- One of two uprights that hold a fixed crossbeam over a benchtop machine. 300 a year of this hand.
- Datum: x forward from the column's middle, y outward from its inner face, z up from the bench.
- Base: side wall against the inner face, with horizontal T-slots (slot 8, M8 nuts) at z 40 and 120. The bridge is squared by sliding in them.
- Beam end: z 393 to 493. M5 threads at (x, z) = (−38, 486), (38, 486), (−38, 400), (6, 486), (6, 400); 4 mm dowels at (25.5, 417) and (25.5, 466).
- A belt-tension screw, M3, at (25, 438.5) must be turned from outside.
- Front face, 21 mm out: M4 screws at z 427 and 459 for a cover, z 250 and 264 for a hook. The top gets a cap, held by M4 screws at x ±44, 22 mm out.
- Load: belt thrust along y, 60 N and 120 N at peak, shared with the other column. Sideways give should stay below 0.02 mm.

The sideways thrust bends the column across its thin direction, so that sets the section. I take 100 × 30 mm with a 44 × 16.5 mm hollow; less the grooves in both faces, I is about 1.8 × 10⁵ mm⁴. With the beam tying both tops, 120 N over the 273 mm between upper bolts and beam gives 120 × 273³ / (24 × 69,000 × 1.8 × 10⁵) = 0.008 mm.

An extrusion in 6063 gives that section, which then needs only sawing to 473 mm and drilling. It starts 20 mm above the bench.

Four M8 bolts sit in the thick edges beside the hollow, at x ±35, two in each T-slot, with heads sunk 10 mm. Three of the beam's screws pass through these edges too. The other two fall in the hollow, so their counterbores go right through to the 6 mm inner wall, and the heads bear there without crushing the tube.

The dowels fit freely on this side and carry the beam's position. The M3 tension screw is sunk 5 mm from outside.

CAD program (CadQuery, mm):

```python
"""Right column."""

import cadquery as cq

BOTH = (-1, 1)
CLEAR = {3: 3.4, 4: 4.5, 5: 5.5, 6: 6.6, 8: 9}
COUNTERBORE = {3: 6.5, 4: 7.5, 5: 9.5, 6: 11, 8: 14}
DOWEL_SLIP = 4.03
DOWEL_DEPTH = 6.5
BASE_HALF = 320
SLOT_Z = (40, 120)  # slot I8
TROUGH_Z = 6
FORK_FOOT = 10
DRAW_SCREW_Z = TROUGH_Z + FORK_FOOT / 2  # an M3 screw draws back the fork that holds the belt's idler pulley, until the belt carries 35 N a run
COLUMN_X, COLUMN_W, COLUMN_T, COLUMN_Z, COLUMN_BOLTS = 70, 100, 30, 20, 70
COLUMN_VOID, COLUMN_WALL = 22, 6  # half the width of its hollow, and its inner wall
COLUMN_OUT = BASE_HALF + COLUMN_T
BEAM_TOP = 493
BEAM_SCREWS = [(32, 486), (108, 486), (32, 400)]
BEAM_INNER_SCREWS = [(76, 486), (76, 400)]  # their heads bear on the column's inner wall
BEAM_DOWELS = [(95.5, 417), (95.5, 466)]
X_SEAT = (84, -570 / 2, 438.5)
CAP_SCREWS = 88
CAP_SCREW_Y = 342
X_COVER_SCREW_Y, X_COVER_SCREW_Z = 341, (427, 459)
HOOK_SCREW_Y = 341
HOOK_SCREW_Z = (250, 264)
X_DRAW_SCREW = (X_SEAT[0] + DRAW_SCREW_Z, COLUMN_OUT - 5, X_SEAT[2])

INNER_FACE = cq.Workplane("XZ")
OUTER_FACE = cq.Workplane("ZX", origin=(0, COLUMN_T, 0))
FRONT_FACE = cq.Workplane("YZ", origin=(COLUMN_W / 2, 0, 0))
TOP_FACE = cq.Workplane("XY", origin=(0, 0, BEAM_TOP))


def pair(dx):
    return [s * dx / 2 for s in BOTH]


def mirrored(half):
    return [*half, *[(-x, y) for x, y in half[::-1]]]


def counterbore(body, points, thread, sunk):
    """Screw holes through the column at points (x, z), with their heads sunk in its outer face."""
    return (
        body.copyWorkplane(OUTER_FACE)
        .pushPoints([(z, x) for x, z in points])
        .cboreHole(CLEAR[thread], COUNTERBORE[thread], sunk, COLUMN_T)
    )


def column(top_screws):
    """Extrusion; x from its middle, y outward from its inner face, z from the bench."""
    w, t = COLUMN_W / 2, COLUMN_T
    length = BEAM_TOP - COLUMN_Z
    foot = cq.Workplane("XY", origin=(0, 0, COLUMN_Z))

    post = (
        foot.polyline(mirrored([(w, 0), (w, t), (29, t), (27.5, t - 1.5)]))
        .close()
        .extrude(length)
    )
    post = post.edges("|Z").edges(">Y").edges("<X or >X").fillet(2.5)
    post = post.edges("|Z").edges("<Y").fillet(1)

    slot = foot.polyline(mirrored([(2.5, -1), (2.5, 2), (5, 2), (5, 5.5)])).close().extrude(length)
    for x in pair(COLUMN_BOLTS):
        post = post.cut(slot.translate((x, 0, 0)))

    void = (
        foot.center(0, (COLUMN_WALL + 22.5) / 2)
        .rect(2 * COLUMN_VOID, 22.5 - COLUMN_WALL)
        .extrude(length)
        .edges("|Z")
        .fillet(2)
    )
    post = post.cut(void)

    post = counterbore(post, [(x, z) for x in pair(COLUMN_BOLTS) for z in SLOT_Z], 8, 10)
    post = counterbore(post, [(x - COLUMN_X, z) for x, z in BEAM_SCREWS], 5, 5.5)
    post = counterbore(post, [(x - COLUMN_X, z) for x, z in BEAM_INNER_SCREWS], 5, t - COLUMN_WALL)
    return (
        post.copyWorkplane(INNER_FACE)
        .pushPoints([(x - COLUMN_X, z) for x, z in BEAM_DOWELS])
        .hole(DOWEL_SLIP, DOWEL_DEPTH)
        .copyWorkplane(FRONT_FACE)
        .pushPoints([(X_COVER_SCREW_Y - BASE_HALF, z) for z in X_COVER_SCREW_Z])
        .hole(4, 12)
        .copyWorkplane(TOP_FACE)
        .pushPoints([(x, CAP_SCREW_Y - BASE_HALF) for x in pair(top_screws)])
        .hole(4, 12)
    )


post = column(CAP_SCREWS)
post = counterbore(post, [(X_DRAW_SCREW[0] - COLUMN_X, X_DRAW_SCREW[2])], 3, COLUMN_OUT - X_DRAW_SCREW[1])  # tensions the X belt
post = (
    post.copyWorkplane(FRONT_FACE)
    .pushPoints([(HOOK_SCREW_Y - BASE_HALF, z) for z in HOOK_SCREW_Z])
    .hole(4, 12)
)

result = post
```
